- Upper half of a toy robot dog's body; it closes the body and carries head and tail. 100,000 a year.
- Datum: seam plane z = 0, x forward, origin midway between the leg axes.
- Lower shell: outline 146 x 63 mm, with a lip 0.8 mm high set 1.15 mm in, left out within 10.2 mm of x = ±41 and ahead of x = 64.4; six 2.3 mm screws from below at (-22, ±20.5), (12, ±20.5), (63.2, ±17.8), meeting at z = -2.
- Leg hubs: 13.8 mm journals across the body at x = ±41, z = 0; their inner flanges end at y = ±27.8.
- Tail root: 6.3 x 13.2 mm, underside at (-57.3, 0, 29.5), two screws at y = ±2.9.
- Neck post: 8.4 x 22 mm, underside at (54, 0, 36.4), screws at y = ±7.9; a 3.2 x 9.25 mm plug passes between them.
- Collar and neck rings: bore about 40 mm round x = 51, falling forward 0.38 in 1; the collar's rim rests at z = 37.5.
- Speaker: 28 mm, front face at x = 70.5.
- Chest piece: a dome on a 9.8 mm spool along x at y = 0, z = 0; both shells close round the spool in the breastplate, whose face is at x = 77.6.
- Tail and head may be pulled with 70 N.

Everything here can be reached from above or below, so the shell is injection moulded in ABS and drawn straight up, with 2 mm walls.

The seam runs through the leg axes. Each hub seat is therefore half a 14 mm bore, and finished legs can be laid in before the shell closes over them. A rebate takes the lower shell's lip with 0.07 mm to spare. Six 4.6 mm bosses have 1.8 mm pilots, 7.6 mm deep.

Tail root and neck post stand in close pockets open at the top, with 0.1 mm a side. The pockets locate them, and two screws each, through 1.6 mm floors, hold them down. A straight pull of 70 N puts 35 N on each screw; a pull that tips the head puts more on the post's screws. Under the tail the screw heads get a flat seat, because the rump slopes.

A 39.5 mm turret centres collar and neck, and a 42.6 mm ledge round it carries them. A slot of 3.9 x 9.9 mm lets the plug through. The 0.4 mm groove and the 0.7 mm raised saddle on the back are decoration.

The part in FreeCAD (millimetres):

```python
"""Upper torso."""

import math
import FreeCAD as App
import Part
from FreeCAD import Vector

AXIS_X = 41  # shoulder axis ahead of the origin, hip axis behind it
SHELL_WALL = 2  # torso and head
DRAFT = 1.5
TORSO = dict(rows=[(-69, -31.5, 31.5, -34.5, 35.5, (2.7, 2.9), 0), (-41, -31.5, 31.5, -36.5, 37, (2.7, 2.9), 0), (-31, -31.5, 31.5, -37, 37.5, (2.7, 2.9), 0),
                   (-21, -31.5, 31.5, -37.5, 36, (2.6, 2.9), 0), (-12, -31.5, 31.5, -37.5, 33, (2.6, 2.9), 0), (-2, -31.5, 31.5, -37.5, 31, (2.5, 2.9), 0),
                   (9, -31.5, 31.5, -37, 33.5, (2.4, 2.9), 0), (18, -31.5, 31.5, -36.5, 39, (2.3, 2.9), 0), (28, -31.5, 31.5, -36, 46, (2.3, 2.8), 0),
                   (41, -31.5, 31.5, -32.5, 49, (2.4, 2.7), 0), (77, -30, 30, -28, 46, (2.5, 2.7), 0)], start=23, end=27, count=44)


def smooth(points, start, end):
    """The cubic edge through points at even parameters, with start and end as its end derivatives."""
    n = len(points)
    poles = [points[0], points[0] + start / 3, *points[1:-1], points[-1] - end / 3, points[-1]]
    for _ in range(30):  # settles the inner poles
        for k in range(2, n):
            a, b = 3 if k == 2 else 2, 3 if k == n - 1 else 2
            poles[k] = (points[k - 1] * 12 - poles[k - 1] * a - poles[k + 1] * b) / (12 - a - b)
    curve = Part.BSplineCurve()
    curve.buildFromPolesMultsKnots(poles, [4] + [1] * (n - 2) + [4], [float(k) for k in range(n)], False, 3)
    return curve.toShape()


def section(x, y0, y1, z0, z1, n, mid, slope):
    """The upper outline across X at x: y0 to y1 wide at height mid, up to z1 high. It leans in from mid by slope, the draft."""
    y, half = (y0 + y1) / 2, (y1 - y0) / 2
    high, power = z1 - mid, n[0]
    lean = min(slope * abs(high), 0.6 * half)
    fine = []
    for k in range(201):
        t = k * math.pi / 200
        r = abs(math.sin(t)) ** (2 / power) if 0 < k < 200 else 0
        fine.append(Vector(x, y + (half - lean * r) * math.copysign(abs(math.cos(t)) ** (2 / power), math.cos(t)), mid + high * r))
    run = [0]
    for a, b in zip(fine, fine[1:]):
        run.append(run[-1] + a.distanceToPoint(b))
    points, i = [fine[0]], 0
    for k in range(1, 12):
        s = run[-1] * k / 12
        while run[i + 1] <= s:
            i += 1
        points.append(fine[i] + (fine[i + 1] - fine[i]) * ((s - run[i]) / (run[i + 1] - run[i])))
    points.append(fine[-1])
    ways = [Vector(0, -lean, way * high).normalize() * (run[-1] / 12) for way in (1, -1)]
    return Part.Wire([smooth(points, *ways), Part.makeLine(points[-1], points[0])])


def dome(row, depth):
    """Rows that close an end over depth, along an ellipse."""
    x, y0, y1, z0, z1, n, mid = row
    y = (y0 + y1) / 2
    return [(x + depth * (1 - math.sqrt(1 - f * f)), y + (y0 - y) * f, y + (y1 - y) * f, mid + (z0 - mid) * f, mid + (z1 - mid) * f, n, mid)
            for f in (0.06, 0.12, 0.2, 0.3, 0.4, 0.5, 0.6, 0.7, 0.8, 0.87, 0.93, 0.97, 0.99, 1)]


def fair(table, steps, s):
    """The row at run s on curves that pass through the rows of table and never overshoot them."""
    rates = [[(v - u) / h for u, v in zip(a, b)] for a, b, h in zip(table, table[1:], steps)]
    slopes = [rates[0], *([2 * p * q / (p + q) if p * q > 0 else 0 for p, q in zip(a, b)] for a, b in zip(rates, rates[1:])), rates[-1]]
    k = 0
    while k < len(steps) - 1 and s > steps[k]:
        s, k = s - steps[k], k + 1
    t, h = s / steps[k], steps[k]
    return [(1 + 2 * t) * (1 - t) ** 2 * a + t * (1 - t) ** 2 * h * p + t * t * (3 - 2 * t) * b + t * t * (t - 1) * h * q
            for a, b, p, q in zip(table[k], table[k + 1], slopes[k], slopes[k + 1])]


def laid(form, wall=0.0):
    """A form's rows at even steps, wall inside its skin. start and end are the depths of its domed ends."""
    rows = form["rows"]
    near = [(rows[max(k - 1, 0)], rows[min(k + 1, len(rows) - 1)]) for k in range(len(rows))]
    steep = [[1 if k in (0, len(rows) - 1) else math.hypot(1, (b[i] - a[i]) / (b[0] - a[0])) for i in range(5)] for k, (a, b) in enumerate(near)]
    rows = [(r[0], *(r[i] + wall * s[i] * (1 if i % 2 else -1) for i in range(1, 5)), *r[5:]) for r, s in zip(rows, steep)]
    for way, depth in ((1, form["start"]), (-1, form["end"])):
        first, *rest = rows[::way]
        first = (first[0] + way * wall, *first[1:])
        rows = (dome(first, way * (depth - wall)) + rest)[::way]
    table = [(*r[:5], *r[5], r[6]) for r in rows]
    steps = [math.hypot(b[0] - a[0], max(abs(v - u) for u, v in zip(a[1:5], b[1:5]))) for a, b in zip(table, table[1:])]
    table = [fair(table, steps, sum(steps) * i / (form["count"] - 1)) for i in range(form["count"])]
    return [(*r[:5], (r[5], r[6]), r[7]) for r in table]


def body(form, wall=0.0):
    """A smooth solid through a form's rows above the widest line, or with wall the room inside it, which reaches 1 past that line."""
    rows = [(*r[:6], r[6] - bool(wall)) for r in laid(form, wall)]
    near = [(rows[max(k - 1, 0)], rows[min(k + 1, len(rows) - 1)]) for k in range(len(rows))]
    steep = [min(math.hypot(1, max(abs(b[1] - a[1]), abs(b[2] - a[2])) / (b[0] - a[0])), 4) for a, b in near]
    return Part.makeLoft([section(*r, math.tan(math.radians(DRAFT)) * s) for r, s in zip(rows, steep)], True, False, False, 8)


PILOT_D = 1.8
CLEAR_D = 2.6
BOSS_D = 4.6
WELL_D = 5.2
WELL_FLOOR = 1.6
PILOT_DEPTH = 7.6
PIN_DRAFT = 0.6


def rod(x, y, z0, z1, d):
    return Part.makeCylinder(d / 2, abs(z1 - z0), Vector(x, y, min(z0, z1)))


def rod_along_x(x0, x1, d):
    return Part.makeCylinder(d / 2, x1 - x0, Vector(x1, 0, 0), Vector(-1, 0, 0))


def post(x, y, z0, z1, d, draft=PIN_DRAFT):
    """A round post of diameter d at z0, which widens toward z1."""
    height = abs(z1 - z0)
    wide = d / 2 + height * math.tan(math.radians(draft))
    if z1 > z0:
        return Part.makeCone(d / 2, wide, height, Vector(x, y, z0))
    return Part.makeCone(wide, d / 2, height, Vector(x, y, z1))


def block(x0, x1, y0, y1, z0, z1):
    return Part.makeBox(abs(x1 - x0), abs(y1 - y0), abs(z1 - z0), Vector(min(x0, x1), min(y0, y1), min(z0, z1)))


def rib(x0, x1, y0, y1, z0, z1, draft=PIN_DRAFT, radius=0.0):
    """A block of that size at z0, which widens toward z1; radius rounds its upright corners."""
    wires = []
    for z, grow in ((z0, 0), (z1, abs(z1 - z0) * math.tan(math.radians(draft)))):
        r = radius + grow if radius else 0
        left, right = min(x0, x1) - grow + r, max(x0, x1) + grow - r
        front, back = min(y0, y1) - grow + r, max(y0, y1) + grow - r
        corners = [Vector(right, back, z), Vector(left, back, z), Vector(left, front, z), Vector(right, front, z)]
        if radius:
            arcs = [Part.makeCircle(r, c, Vector(0, 0, 1), 90 * k, 90 * k + 90) for k, c in enumerate(corners)]
            edges = []
            for arc, after in zip(arcs, arcs[1:] + arcs[:1]):
                edges += [arc, Part.makeLine(arc.Vertexes[-1].Point, after.Vertexes[0].Point)]
            wires.append(Part.Wire(edges))
        else:
            wires.append(Part.makePolygon(corners + corners[:1]))
    return Part.makeLoft(wires, True, True)


def prism(points, z0, z1):
    corners = [Vector(x, y, z0) for x, y in points]
    return Part.Face(Part.makePolygon(corners + corners[:1])).extrude(Vector(0, 0, z1 - z0))


def both_sides(points):
    """An outline from the half of it that lies at +y."""
    return points + [(x, -y) for x, y in reversed(points) if y]


def lead_in(x, y, z, way, d, size=0.3):
    """The chamfer at the mouth z of a hole that runs on in direction way."""
    return post(x, y, z + way * size, z - way * 0.1, d, 45)


def pilot(x, y, z, way, depth=PILOT_DEPTH, d=PILOT_D):
    """A cored hole, d across at half its depth."""
    return [post(x, y, z + way * depth, z - way * 0.1, d - depth * math.tan(math.radians(PIN_DRAFT))), lead_in(x, y, z, way, d, 0.3)]


LIP_H = 0.8  # the lower shell's lip stands in a rebate of the upper one
REBATE_SET = 1.08
HUB_SEAT_D = 14
SEAT_Y = 28  # inner face of the hub seats
TORSO_SCREWS = [(x, side * y) for x, y in ((-22, 20.5), (12, 20.5), (63.2, 17.8)) for side in (-1, 1)]  # one pair in the chest
TORSO_JOINT = -2  # height at which wells and bosses meet
NECK_X = 51
NECK_SLOPE = 0.38  # deck, collar and neck fall toward the chest by this
DECK_Z = 28  # at NECK_X
COLLAR_H, COLLAR_WALL = 11, 1.5
TURRET_D, LEDGE_D = 39.6, 42.6  # it stands inside collar and neck, and its ledge carries both
TURRET_Z = DECK_Z + COLLAR_H + 1.2
POST_X, POST_W, POST_L, POST_FOOT = 54, 8.4, 22, 36.4  # the post that holds the head: middle, width, length, underside
POST_SCREW_Y = 7.9
LOOM_W, LOOM_L = 3.9, 9.9  # the slot that the head loom's plug (3.2 x 9.25) passes
CHEST_X = 77.6
CHEST_W = 20
CHEST_TOP = 16
CHEST_HOLE_D = 10
SPEAKER_X, SPEAKER_D, SPEAKER_RIM = 70.5, 28, 1.1  # front face of the 28 mm speaker
TAIL_X, TAIL_FOOT, TAIL_W, TAIL_T = -57.3, 29.5, 13.2, 6.3  # the tail's root: middle, underside, width, thickness
TAIL_SCREW_Y = 2.9
STRIPE = [(24, 24.3), (8, 24), (-7, 23), (-21, 21.7), (-35, 21.7), (-47, 21.7), (-56, 19.5), (-62, 13), (-65, 0)]  # the groove along the back, in plan
CREASE = [(36, 27.2), (24, 27.1), (8, 26.6), (-7, 25.4), (-16, 24.2)]  # the fine line under it, from the collar to the waist
BACK_PANEL = [(28, 17), (13, 17), (-0.5, 9)]  # the raised saddle
GROOVE_DEPTH, PANEL_H = 0.4, 0.7


def above_slope(z):
    """What lies above the slanting plane that is at height z on the neck's axis."""
    slab = block(NECK_X - 45, NECK_X + 45, -45, 45, z, z + 60)
    return slab.rotated(Vector(NECK_X, 0, z), Vector(0, 1, 0), math.degrees(math.atan(NECK_SLOPE)))


def spline(points, periodic=False):
    curve = Part.BSplineCurve()
    curve.interpolate(Points=points, PeriodicFlag=periodic)
    return curve.toShape()


def seam_outline(inset, z0, z1):
    """The torso's outline at the seam, inset, as a slab."""
    rows = laid(TORSO, inset)
    points = [Vector(r[0], r[2], z0) for r in rows] + [Vector(r[0], r[1], z0) for r in reversed(rows)]
    return Part.Face(Part.Wire([spline(points, True)])).extrude(Vector(0, 0, z1 - z0))


def upper_body(wall=0.0):
    """The upper torso with its deck, turret and breastplate, wall inside the skin."""
    upper = body(TORSO, wall).cut(above_slope(DECK_Z - 1.07 * wall))
    turret = post(NECK_X, 0, TURRET_Z + 9, 12, TURRET_D - 2 * wall - 0.3).cut(above_slope(TURRET_Z - 1.07 * wall))
    ledge = post(NECK_X, 0, TURRET_Z + 6, 12, LEDGE_D - 2 * wall - 0.2).cut(above_slope(DECK_Z + COLLAR_H - COLLAR_WALL - 1.07 * wall))
    return upper.fuse(turret).fuse(ledge).fuse(breastplate(CHEST_TOP, wall))


def breastplate(z, wall):
    """The half of the breastplate between the seam and z."""
    return rib(64, CHEST_X - wall - 0.05 * z, wall + 0.05 * z - CHEST_W / 2, CHEST_W / 2 - wall - 0.05 * z,
               z - wall, -0.95 * bool(wall), math.degrees(math.atan(0.05)), 3.5 - wall)


def seam_features():
    """Hub seats and the speaker's cradle."""
    seats = [rib(end * AXIS_X - 9, end * AXIS_X + 9, side * (SEAT_Y + 0.1), side * 31, 0, 24) for end in (-1, 1) for side in (-1, 1)]
    return [*seats, rib(SPEAKER_X - SPEAKER_RIM - 1.3, SPEAKER_X + 1.5, -19, 19, 0, 42)]


def seam_bores():
    return [*(Part.makeCylinder(HUB_SEAT_D / 2, 8, Vector(end * AXIS_X, y, 0), Vector(0, -1, 0)) for end in (-1, 1) for y in (34, -26)),
            rod_along_x(SPEAKER_X - SPEAKER_RIM - 0.1, SPEAKER_X + 0.1, SPEAKER_D + 0.2),
            rod_along_x(SPEAKER_X - 4, SPEAKER_X + 1.75, SPEAKER_D - 3.4),
            rod_along_x(CHEST_X - 4, CHEST_X + 1, CHEST_HOLE_D)]


def oval(x, y, width, length, z0, z1, draft=PIN_DRAFT):
    """A post with round ends, width along x and length along y at z0, which widens toward z1."""
    return rib(x - width / 2, x + width / 2, y - length / 2, y + length / 2, z0, z1, draft, min(width, length) / 2 - 0.4)


def loom_way(z0, z1):
    return rib(POST_X - LOOM_W / 2, POST_X + LOOM_W / 2, -LOOM_L / 2, LOOM_L / 2, z0, z1, radius=0.6)


def tail_screw_seat():
    """A flat seat for the heads of the tail's screws, sunk into the sloping rump"""
    return oval(TAIL_X, 0, WELL_D, 2 * TAIL_SCREW_Y + WELL_D, TAIL_FOOT - WELL_FLOOR, 20)


def back_grooves():
    """The stripe round the back and the crease under it, in plan."""
    up = Vector(0, 0, 35)
    plans = []
    for grow in (1.1, -1.1):
        points = [Vector(x, y, 10) for x, y in both_sides([(x - grow * 0.6 * (x < -55), y + grow * bool(y)) for x, y in [(37 - grow, 24.3), *STRIPE]])]
        plans.append(Part.Face(Part.Wire([spline(points), Part.makeLine(points[-1], points[0])])).extrude(up))
    grooves = [plans[0].cut(plans[1])]
    for side in (-1, 1):
        a, b = [[Vector(x, side * (y + grow), 10) for x, y in CREASE] for grow in (-0.25, 0.25)]
        outline = Part.Wire([spline(a), Part.makeLine(a[-1], b[-1]), spline(b), Part.makeLine(b[0], a[0])])
        grooves.append(Part.Face(outline).extrude(up))
    return Part.makeCompound(grooves)


# the cone that the tail stands in
foot, top = Vector(TAIL_X + 3.5, 0, 19), Vector(TAIL_X + 0.3, 0, 35)
foot_oval = Part.Ellipse(foot + Vector(0, 14, 0), foot - Vector(10.5, 0, 0), foot)
top_oval = Part.Ellipse(top + Vector(0, 9, 0), top - Vector(1, 0, 0.62).normalize() * 6.2, top)
socket = Part.makeLoft([Part.Wire([foot_oval.toShape()]), Part.Wire([top_oval.toShape()])], True)

inside = [*seam_features(),
          oval(POST_X, 0, POST_W + 2.8, POST_L + 2.8, POST_FOOT - WELL_FLOOR, 44), oval(TAIL_X, 0, TAIL_T + 1, TAIL_W + 2.6, TAIL_FOOT - WELL_FLOOR, 36)]
bosses = [post(x, y, TORSO_JOINT, 40, BOSS_D) for x, y in TORSO_SCREWS]

shell = upper_body()
shell = shell.cut(back_grooves().cut(body(TORSO, GROOVE_DEPTH)))
saddle = prism(both_sides(BACK_PANEL), 20, 45).cut(above_slope(DECK_Z - 0.1)).common(body(TORSO, -PANEL_H))
shell = shell.fuse(socket).fuse(saddle)

# the bosses reach below the seam, so they are carved from stock that does too
shell = shell.fuse([rod(x, y, TORSO_JOINT - 1, 2, BOSS_D + 1) for x, y in TORSO_SCREWS])
room = upper_body(SHELL_WALL).cut(inside)
room = room.fuse([rod(x, y, TORSO_JOINT - 2, 2, BOSS_D + 2) for x, y in TORSO_SCREWS]).cut(bosses)
shell = shell.cut(room)

rebate = seam_outline(REBATE_SET, -1, LIP_H + 0.15)
rebate = rebate.cut([block(x - 10, x + 10, -35, 35, -2, 3) for x in (-AXIS_X, AXIS_X, CHEST_X - 3)]
                    + [rod(x, y, -2, 3, BOSS_D + 1) for x, y in TORSO_SCREWS])
shell = shell.cut(rebate)
shell = shell.cut(seam_bores())
shell = shell.cut([oval(POST_X, 0, POST_W + 0.2, POST_L + 0.2, POST_FOOT, 46), oval(TAIL_X, 0, TAIL_T + 0.2, TAIL_W + 0.2, TAIL_FOOT, 42)])
shell = shell.cut([loom_way(33, 38), tail_screw_seat(), *(rod(TAIL_X, side * TAIL_SCREW_Y, 26, 31, CLEAR_D) for side in (-1, 1)),
                   *(rod(POST_X, side * POST_SCREW_Y, 33, 38, CLEAR_D) for side in (-1, 1))])
shell = shell.cut([hole for x, y in TORSO_SCREWS for hole in pilot(x, y, TORSO_JOINT, 1)])

result = shell.removeSplitter()
Part.show(result)
```
